Crates ride on a small orchard carrier in an open, welded rack. This part is the long side of its upper and its lower frame.

- Rack length over the corners: 1,100 mm.
- At each end it meets a cross rail of hollow section, 20 mm wide and 30 mm high, at a right angle and flush all round.
- Uprights of hollow section, 20 mm across the rail and 30 mm along it, are welded to it at the middle and 535 mm either side.
- Load: on a 20-degree side slope, 200 kg of crates lean on one side with 670 N. Take it all on one rail.
- Outdoors; the insides of hollow sections can't be painted.
- 400 a year.

The uprights and cross rails set the outline, so the rail is hollow section too: 20 x 30 mm in S235, with the 30 upright. That leaves the wall. The middle upright only ties the upper rail to the lower one, and nothing else holds either of them sideways between the corners. So the rail spans 1,070 mm between its end uprights, and the moment is 670 x 1,070 / 8 = 89.6 N m. With a 2 mm wall the section modulus sideways is about 1,000 mm³, and the stress about 90 MPa; S235 yields at 235 MPa. The wall is there for welding and knocks more than for strength.

Both ends are sawn at 45 degrees, to 1,100 mm over the long side. Mitred corners meet flush and leave no open tube end: once welded round, the inside is closed to rain and needs no paint. The rail has no holes for the same reason. One cut length serves left and right, top and bottom. The rack is powder coated after welding.

The part in CadQuery (millimetres):

```python
"""Side rail."""

import cadquery as cq

RACK_L = 1100
RAIL_W = 20
RAIL_H = 30
RACK_WALL = 2


def box_section(w, h, wall):
    """Cold-formed hollow section."""
    inner = cq.Sketch().rect(w - 2 * wall, h - 2 * wall).vertices().fillet(wall)
    return cq.Sketch().rect(w, h).vertices().fillet(2 * wall).reset().face(inner, mode="s")


length = RACK_L
mid = (length - RAIL_W) / 2  # half length on the rail's centreline

# plan of the rail between its 45 degree mitres, wider than the section
mitres = (
    cq.Workplane("XY")
    .polyline([
        (-RAIL_W, -mid + RAIL_W),
        (RAIL_W, -mid - RAIL_W),
        (RAIL_W, mid + RAIL_W),
        (-RAIL_W, mid - RAIL_W),
    ])
    .close()
    .extrude(RAIL_H, both=True)
)

result = (
    cq.Workplane("XZ")
    .placeSketch(box_section(RAIL_W, RAIL_H, RACK_WALL))
    .extrude(length / 2 + 2 * RAIL_W, both=True)
    .intersect(mitres)
)
```
